A hood for a slider, leading a steel strip up and over it. Datum: slider middle; z from the machine bed.

- Slider: 116 x 112, top z 78.5 on a bar along each side, y 46 to 56, and z 73 or lower between them, with a 1 mm ledge facing down at z 65.5 along both sides.
- Six pads rise to z 81 through the hood, y 46 to 56 each side: x ±22.5 to ±54.5, and ±10. The gaps at x -16.25 are cut down to z 74.5.
- Sides, to stay reachable: grease nipples at x -22, M3 threads at x ±4, all z 67.5.
- Strip, 90 wide and 0.15 thick, with 0.1 thick labels stuck on top: z 62 outside, 74 over the slider.
- Strip shoes under both ends: two 3.04 pegs each, x ±84.5, y ±36, reaching z 70; pitch scatters by 0.4.
- Rubber wipers, 85 x 2, at the tips.

A tool plate lies on the pads. Room: x ±120, y ±60. It comes off by hand for strip changes, and fits one way only. 1,200 yearly.

It carries almost no load but has many windows and must snap on, so I mould it in ABS with 1.5 walls and 0.6° draft.

The flat top lies at z = 80, 1 below the pads, so the tool plate never touches it. Ramps bring the length to 198, inside the room, and cover the strip where it comes down.

Four barbs, each 20 long, hook 0.8 under the slider's ledge. They lie below the long pad windows, so the mould reaches them from above without slides. Two tabs enter the deeper gaps at x = -16.25. Turned round, the tabs stand on the slider and the barbs can't close, so the nipple windows always match.

Five ribs under each ramp carry the shoe. One peg gets a round 3 mm hole, which locates it. The other gets a slot 3 x 4 along the line between them, with 0.48 of room each way for the 0.4 scatter.

The ribs, and the bosses' walls round the pegs, are 0.9 thick where they meet the 1.5 wall, 60% of it. Ribs as thick as the wall would show as sink marks on the ramps.

The model, in CadQuery:

```python
"""Slider cover."""

import math
import cadquery as cq

TOP = 62  # the lips that the strip lies on
SLIDER_W = 112
BAR_Z = 78.5
PAD_W = 10
PADS = [(-38.5, 32), (0, 20), (38.5, 32)]  # middle and length
PAD_Y = SLIDER_W / 2 - PAD_W / 2
CATCH_Z = 65.5
GREASE_X = -22
KEY_X, KEY_Z, KEY_T = (PADS[0][0] + (PADS[0][1] - PADS[1][1]) / 2) / 2, 74.5, 1.4  # two tabs in the cover enter the deeper gaps between the pads
STRIP_T = 0.15
CREST, RISE, BEND_R, SLOPE = 42, 12, 60, 20
COVER_L, COVER_FLAT, COVER_W, COVER_RIM, COVER_TOP = 198, 121, 116, 63.5, 80
RAMP_Z, TIP_Z, RAMP_W, TIP_W, TIP_CLIP = 75.5, 71.5, 96, 87, 4
COVER_WALL, SKIRT, COVER_PLAY, DRAFT = COVER_TOP - BAR_Z, 1.5, 0.2, 0.6
ARCH_W, FLAG_W, SIDE_WINDOW_Z = 12, 16, 73.5
BARB_L, BARB, RIB_T, RIB_PITCH, RIBS = 20, 0.8, 0.95, 18, 5  # with their draft, ribs and bosses are 0.9 thick at the ramp's wall, 60 % of it
SHOE_X = 84.5
SHOE_T = 2
SHOE_PEG_D = 3
SHOE_BOSS_D = 4.9
SHOE_FLOAT = 0.5  # each way: one peg locates the shoe in a round hole, the other is gripped by the flanks of a slot that takes up their pitch
SHOE_SOCKET_Z = 71.5  # holes and slots are cored up to the ramp's wall, so that its face doesn't sink
SHOE_SOLE = STRIP_T + COVER_PLAY  # the labels pass under it
WIPER_W = 85
WIPER_T = 2
WIPER_TOP = 65
SIDES = (-1, 1)


def mirrored(half):
    return half + [(-u, v) for u, v in reversed(half)]


def across(corners):
    """A prism through corners (x, z) that reaches past both sides of the cover."""
    return cq.Workplane("XZ", origin=(0, COVER_W, 0)).polyline(corners).close().extrude(2 * COVER_W)


SHOE_PEGS = [(SHOE_X, side * RIB_PITCH * (RIBS - 1) / 2) for side in SIDES]


def cover_form(side, top):
    """The cover's outside; with its wall at the sides and on top, the room in it."""
    flat, tip = COVER_FLAT / 2, COVER_L / 2
    half = [(flat + 0.5, COVER_W / 2), (tip - TIP_CLIP, RAMP_W / 2), (tip, TIP_W / 2)]
    step = flat - top + (COVER_TOP - RAMP_Z) * math.tan(math.radians(2))
    plan = (
        cq.Workplane("XY", origin=(0, 0, COVER_RIM))
        .polyline(mirrored([(x, -y) for x, y in half] + half[::-1]))
        .close()
    )
    if side:
        plan = plan.offset2D(-side, "intersection")
    profile = mirrored([(tip, COVER_RIM), (tip, TIP_Z - top), (step, RAMP_Z - top), (flat - top, COVER_TOP - top)])
    return plan.extrude(COVER_TOP - COVER_RIM, taper=DRAFT).intersect(across(profile))


def under_strip(lift):
    """All that lies lower than lift above the strip's underside, under both ramps."""
    a = math.radians(SLOPE)
    x = CREST + (BEND_R + lift) * math.tan(a / 2)
    foot = x + RISE / math.tan(a)
    return (
        across(mirrored([(COVER_L, TOP - COVER_W), (COVER_L, TOP + lift), (foot, TOP + lift), (x, TOP + RISE + lift)]))
        .edges("|Y")
        .filter(lambda e: abs(abs(e.Center().x) - foot) < 0.01)
        .fillet(BEND_R + STRIP_T - lift)
    )


def cover_ribs():
    """The ribs and bosses in the cover that carry the shoes."""
    rib_from, rib_to = COVER_FLAT / 2 + 4, COVER_L / 2 - SKIRT - WIPER_T - COVER_PLAY
    holes, slots = ([(end * x, y) for end in SIDES] for x, y in SHOE_PEGS)
    ribs = (
        cq.Workplane("XY", origin=(0, 0, RAMP_Z))
        .rarray(rib_from + rib_to, RIB_PITCH, 2, RIBS)
        .rect(rib_to - rib_from, RIB_T)
        .extrude(TOP - RAMP_Z, taper=DRAFT)
        .pushPoints(holes)
        .circle(SHOE_BOSS_D / 2)
        .extrude(TOP - RAMP_Z, taper=DRAFT)
        .pushPoints(slots)
        .slot2D(2 * SHOE_FLOAT + SHOE_BOSS_D, SHOE_BOSS_D, 90)
        .extrude(TOP - RAMP_Z, taper=DRAFT)
    )
    sockets = (
        cq.Workplane("XY", origin=(0, 0, SHOE_SOCKET_Z))
        .pushPoints(holes)
        .circle(SHOE_PEG_D / 2)
        .pushPoints(slots)
        .slot2D(2 * SHOE_FLOAT + SHOE_PEG_D, SHOE_PEG_D, 90)
        .extrude(TOP - RAMP_Z)
    )
    return ribs.cut(sockets).cut(under_strip(SHOE_SOLE + SHOE_T))


def catch_profile():
    """A barb on the skirt, in y and z; the skirt above it leans out to the pad's window."""
    y = SLIDER_W / 2
    skirt = COVER_W / 2 - SKIRT + 0.2
    return [(skirt, COVER_RIM), (skirt, BAR_Z), (y + COVER_PLAY + 0.03, BAR_Z), (y + 0.08, CATCH_Z), (y - BARB, CATCH_Z - 0.15), (y - BARB, CATCH_Z - 0.45), (y + 0.3, COVER_RIM)]


def pad_windows():
    windows = cq.Workplane("XY", origin=(0, 0, BAR_Z))
    for x, length in PADS:
        windows = (
            windows.pushPoints([(x, side * PAD_Y) for side in SIDES])
            .rect(length + 2 * COVER_PLAY, PAD_W + 2 * COVER_PLAY + 0.06)
            .extrude(COVER_WALL)
        )
    return windows


def rim_window(x, width, top, angle):
    """A window that narrows from the rim up to top."""
    inset = (top - COVER_RIM) / math.tan(math.radians(angle))
    return across([(x - width / 2, COVER_RIM), (x + width / 2, COVER_RIM), (x + width / 2 - inset, top), (x - width / 2 + inset, top)])


def rim_notches():
    """Windows for the grease nipples and flag threads, and seats for the wipers."""
    arch_z = SIDE_WINDOW_Z - ARCH_W / 2
    arch = cq.Workplane("XZ", origin=(GREASE_X, COVER_W, arch_z)).circle(ARCH_W / 2).extrude(2 * COVER_W)
    seats = (
        cq.Workplane("XY", origin=(0, 0, COVER_RIM))
        .pushPoints([(end * COVER_L / 2, 0) for end in SIDES])
        .box(2 * SKIRT + 0.4, WIPER_W + 2 * COVER_PLAY, WIPER_TOP - COVER_RIM, centered=(True, True, False))
    )
    return (
        arch.union(rim_window(GREASE_X, ARCH_W + 0.2, arch_z, 88.6))
        .union(rim_window(0, FLAG_W, SIDE_WINDOW_Z, 89))
        .union(seats)
    )


cover = cover_form(0, 0).faces(">Z").edges().fillet(0.5)
cover = (
    cover.faces()
    .filter(lambda f: f.normalAt().z > 0.9 and f.Center().z < RAMP_Z)
    .edges("not >Z")
    .fillet(0.5)
)
cover = cover.cut(cover_form(SKIRT, COVER_WALL))
cover = cover.union(cover_ribs().intersect(cover_form(SKIRT / 2, COVER_WALL / 2)))

for x, _ in (PADS[0], PADS[-1]):  # each barb is moulded through the window above it
    for side in SIDES:
        barb = (
            cq.Workplane("YZ", origin=(x - BARB_L / 2, 0, 0))
            .polyline([(side * y, z) for y, z in catch_profile()])
            .close()
            .extrude(BARB_L)
        )
        cover = cover.union(barb)

keys = (  # turned round, the cover stands on these tabs and its catches stay open
    cq.Workplane("XY", origin=(0, 0, BAR_Z))
    .pushPoints([(KEY_X, side * PAD_Y) for side in SIDES])
    .rect(KEY_T, PAD_W - 2)
    .extrude(KEY_Z + COVER_PLAY - BAR_Z, taper=DRAFT)
)
cover = cover.union(keys).cut(pad_windows()).cut(rim_notches())

result = cover
```
